To sink level, a flooded pool robot needs about 3 N of lift at its nose, from a float that keeps this lift at 3.4 m depth for years in chlorinated water. The float stands on a flat ledge, between a front and a rear wall that are 33.9 mm apart at the ledge and lean away from each other by a little over half a degree each. Two upright spikes, 5.4 mm across at the foot, tapered by 1° and 30 mm high, rise from the ledge 35 mm either side of the middle plane and 17.6 mm behind the front wall; they must hold the float without other parts. A cable passes 68 mm to the right of the middle, and a sensor hangs 105 mm above the ledge. One robot takes one float, so 10,000 a year.

About 3 N of lift means some 0.33 litre of very light material. Closed-cell polypropylene foam of about 60 g a litre suits: it can't fill with water if scratched, as a hollow float could.

The block fills the gap between the walls, less 0.5 mm on each side. It is 120 mm wide, which keeps it clear of the cable, and 87 mm high, which leaves room under the sensor. That makes 0.35 litre, and 0.35 × 0.94 × 9.81 = 3.2 N.

Its sides widen upward by 0.6°. This follows the leaning walls and lets the block leave its mould, which parts at the top.

Two holes, 4.8 mm at the mouth and 31 mm deep, take the spikes. They are 0.6 mm undersize, so the foam grips by its own spring, and 1 mm deeper than the spikes, so the float sits down on the ledge.

CAD program (build123d, mm):

```python
"""Nose float."""

import math
from functools import cache
from build123d import *

DRAFT = 1.0
FINE = 0.6
CUT = Mode.SUBTRACT
FLOOR_Z, FLOOR_T, CHASSIS_T, RIM_Z = 14, 3.8, 3, 72
CHASSIS_FRONT = -183
CHASSIS_DRAFT = 0.7
WELL_FRONT = -146
SUMP_Z = 41
NOSE_FLOAT_W = 60
NOSE_FLOAT_Z = 128
SPIKE_D, SPIKE_L, SPIKE_GRIP = 5.4, 30, 0.6  # each float is pushed on two spikes
NOSE_SPIKES = [(-35, -162), (35, -162)]


def tan(degrees):
    return math.tan(math.radians(degrees))


def rect(x0, x1, y0, y1, r=0):
    return [(x0, y0, r), (x1, y0, r), (x1, y1, r), (x0, y1, r)]


def outline(corners, grow=0.0):
    """A closed wire through corners (x, y) or (x, y, radius), moved outward by grow."""
    points = [Vector(c[0], c[1]) for c in corners]
    way = math.copysign(1, sum(a.cross(b).Z for a, b in zip(points, points[1:] + points[:1])))
    spans = []
    for k, p in enumerate(points):
        a, b = (p - points[k - 1]).normalized(), (points[(k + 1) % len(points)] - p).normalized()
        p = p + Vector(a.Y + b.Y, -a.X - b.X) * (way * grow / (1 + a.dot(b)))
        r = corners[k][2] if len(corners[k]) > 2 else 0
        r = r and max(r + grow * way * math.copysign(1, a.cross(b).Z), 0.2)
        half = math.acos(max(-1, min(1, a.dot(b)))) / 2
        spans.append((p - a * r * math.tan(half), r and p + (b - a).normalized() * r * (1 / math.cos(half) - 1), p + b * r * math.tan(half)))
    edges = []
    for k, (start, middle, end) in enumerate(spans):
        if isinstance(middle, Vector):
            edges.append(Edge.make_three_point_arc(start, middle, end))
        edges.append(Edge.make_line(end, spans[(k + 1) % len(spans)][0]))
    return Wire(edges)


def prism(corners, z0, z1, draft=0.0, grow=0.0, on=Plane.XY):
    """The outline at z0, drawn to z1 and narrowing by draft on the way."""
    if not draft:
        return on * Solid.extrude(Pos(0, 0, z0) * Face(outline(corners, grow)), (0, 0, z1 - z0))
    return on * Solid.make_loft([Pos(0, 0, z0) * outline(corners, grow), Pos(0, 0, z1) * outline(corners, grow - abs(z1 - z0) * tan(draft))], ruled=True)


def turned(profile, at=(0, 0), on=Plane.XY):
    """A profile of (radius, z) or (radius, z, corner radius), revolved about the z axis through at."""
    return on * (Pos(*at) * Solid.revolve(Plane.XZ * Face(outline(profile)), 360, Axis.Z))


def peg(d, z0, z1, draft=0.0, at=(0, 0), on=Plane.XY):
    """A round of diameter d at z0 that narrows by draft toward z1."""
    return turned([(0, z0), (d / 2, z0), (d / 2 - abs(z1 - z0) * tan(draft), z1), (0, z1)], at, on)


def spike_holes(places, z):
    return [peg(SPIKE_D - SPIKE_GRIP, z, z + SPIKE_L + 1, DRAFT, at) for at in places]


FLOOR_TOP = FLOOR_Z + FLOOR_T


def chassis_plan(z):
    """How much the chassis' outline has grown at height z."""
    return (z - RIM_Z) * tan(CHASSIS_DRAFT)


@cache
def make_nose_float():
    """Stands on the ledge, at z = 41, between the front wall, at y = -179.6 there, and the rear wall. The nose points to -y, and x = 0 is the middle plane."""
    front, rear = CHASSIS_FRONT - chassis_plan(SUMP_Z) + CHASSIS_T, WELL_FRONT + (SUMP_Z - FLOOR_TOP) * tan(FINE)
    with BuildPart() as part:
        add(prism(rect(-NOSE_FLOAT_W, NOSE_FLOAT_W, front + 0.5, rear - 0.5, 4), SUMP_Z, NOSE_FLOAT_Z, -FINE))
        add(spike_holes(NOSE_SPIKES, SUMP_Z), mode=CUT)
    return part.part


result = make_nose_float()
```
